- Front board under a robot's upper deck. It shows the robot's name and closes the top of the bay behind it.
- Datum: underside of the upper deck, on the centre line.
- The deck is 5 mm thick and takes two tenons 12 mm wide and 4 mm thick, at 36 mm to either side.
- Behind it stand two round posts of 20 mm, their axes 84 mm to either side. Their front faces touch the board's back.
- A printed card, 168 wide and 41 high, is glued on its front, flush with the top.
- Directly below, 68 mm under the datum, is the top of the sonar's upright. Keep at least 10 mm free above it.
- No load but knocks. Outdoors, dry weather. Quantity: one.

The card and the posts settle the width: 168 mm, which ends on the posts' axes, so the board bears against both when it is knocked. The height is 48 mm. The card covers the upper 41, and a 7 mm painted band shows below it. That leaves 20 mm above the sonar's upright.

Plywood of 4 mm fits the deck's mortises and is cut by laser with its tenons in one outline. The two tenons are 5 mm long, so they end flush with the deck's top and take nothing from the room above. They place the board, and glue holds it. Paint gives it colour and keeps damp out.

The model, in FreeCAD:

```python
"""Fascia."""

import FreeCAD as App
import Part
from FreeCAD import Vector

WHITE_T = 5
TRIM_T = 4
FASCIA_W, FASCIA_H, FASCIA_TENONS, FASCIA_TENON = 168, 48, (-36, 36), 12

board = Part.makeBox(FASCIA_W, FASCIA_H, TRIM_T, Vector(-FASCIA_W / 2, -FASCIA_H, 0))
tenons = [
    Part.makeBox(FASCIA_TENON, WHITE_T, TRIM_T, Vector(y - FASCIA_TENON / 2, 0, 0))
    for y in FASCIA_TENONS
]
fascia = board.multiFuse(tenons).removeSplitter()

result = fascia
Part.show(result)
```
